Connect a gearbox crank to the lever of a lifting shaft: 130 mm between pin centres, 500 a year. Load is 2.2 kN at most, push or pull, rising and falling once per lift, in a dry indoor robot.

Both pins are 16 mm and stick out on the same side of crank and lever. Take the face of the crank or lever as datum: the circlip groove begins 15.8 mm away, and the part, its bushes, a 2 mm shim and about 0.8 mm of play have to fit in between. The lever is rolled 12 mm plate with the pin's head behind it, so a thick lever brings the groove nearer to its face. Where rolled plate runs over size, the fitter chooses a thinner shim to keep the play. The bushes are bought, dry running: 16 bore, 18 outside, 12 long over a flange 24 across and 1 thick, with the flange toward the crank or lever. The fitters must be able to press in new ones.

The load is light for a steel bar, so the bushes set the sizes. A 12 mm plate houses the bush body, 11 mm long, over its whole length, and with flange, shim and play it fills the room on the pin. Rolled plate may be 0.9 mm over size: 12.9 + 1 + 2 = 15.9 mm would keep the circlip out of its groove. Such a bar gets a 1 mm shim, which leaves 0.9 mm of play. On a lever that is also 0.9 mm over size the groove begins only 14.9 mm away, and a 1 mm shim would leave no play: there a 0.2 mm shim leaves 14.9 − 12.9 − 1 − 0.2 = 0.8 mm.

Each eye has a radius of 15 mm round an 18 mm bore. That leaves 6 mm of wall, and the flange of 24 mm lies fully on the face. At the eye the stress is 2200 / (12 × 12) = 15 MPa; in the 22 mm shank it is 8 MPa. Radii of 12 mm blend shank and eyes.

I cut it by laser from S355 plate, the same stock as the other flat parts of such a linkage, and ream only the two bores, since a laser edge is too rough for a pressed bush. Lead-ins of 0.5 mm on both sides help the fitter to start a new one square.

The model, in FreeCAD:

```python
"""Crank rod."""

import math

import FreeCAD as App
import Part
from FreeCAD import Vector

THICK = 12
LEAD_IN = 0.5  # at the mouths of reamed and bored holes
ROD_L = 130
EYE_R = 15
PIN_BUSH = (16, 18, 12, 24, 1)


def mouths(solid, d):
    """The rims of the holes of a diameter."""
    return [e for e in solid.Edges if isinstance(e.Curve, Part.Circle) and abs(2 * e.Curve.Radius - d) < 0.001]


length = ROD_L
shank = 22
neck_r = 12

# centre of the neck fillet, tangent to the eye and to the side of the shank
cy = shank / 2 + neck_r
cx = math.sqrt((EYE_R + neck_r) ** 2 - cy ** 2)

# where the fillet leaves the eye, and the middle of its arc
ex = cx * EYE_R / (EYE_R + neck_r)
ey = cy * EYE_R / (EYE_R + neck_r)
mid = (math.atan2(cy, cx) + 2.5 * math.pi) / 2
mx = cx + neck_r * math.cos(mid)
my = cy + neck_r * math.sin(mid)

h = shank / 2
outline = Part.Wire([edge.toShape() for edge in (
    Part.Arc(Vector(ex, ey, 0), Vector(-EYE_R, 0, 0), Vector(ex, -ey, 0)),
    Part.Arc(Vector(ex, -ey, 0), Vector(mx, -my, 0), Vector(cx, -h, 0)),
    Part.LineSegment(Vector(cx, -h, 0), Vector(length - cx, -h, 0)),
    Part.Arc(Vector(length - cx, -h, 0), Vector(length - mx, -my, 0), Vector(length - ex, -ey, 0)),
    Part.Arc(Vector(length - ex, -ey, 0), Vector(length + EYE_R, 0, 0), Vector(length - ex, ey, 0)),
    Part.Arc(Vector(length - ex, ey, 0), Vector(length - mx, my, 0), Vector(length - cx, h, 0)),
    Part.LineSegment(Vector(length - cx, h, 0), Vector(cx, h, 0)),
    Part.Arc(Vector(cx, h, 0), Vector(mx, my, 0), Vector(ex, ey, 0)),
)])

bar = Part.Face(outline).extrude(Vector(0, 0, THICK))
for x in (0, length):
    bar = bar.cut(Part.makeCylinder(PIN_BUSH[1] / 2, THICK + 2, Vector(x, 0, -1)))
bar = bar.makeChamfer(LEAD_IN, mouths(bar, PIN_BUSH[1]))

result = bar
Part.show(result)
```
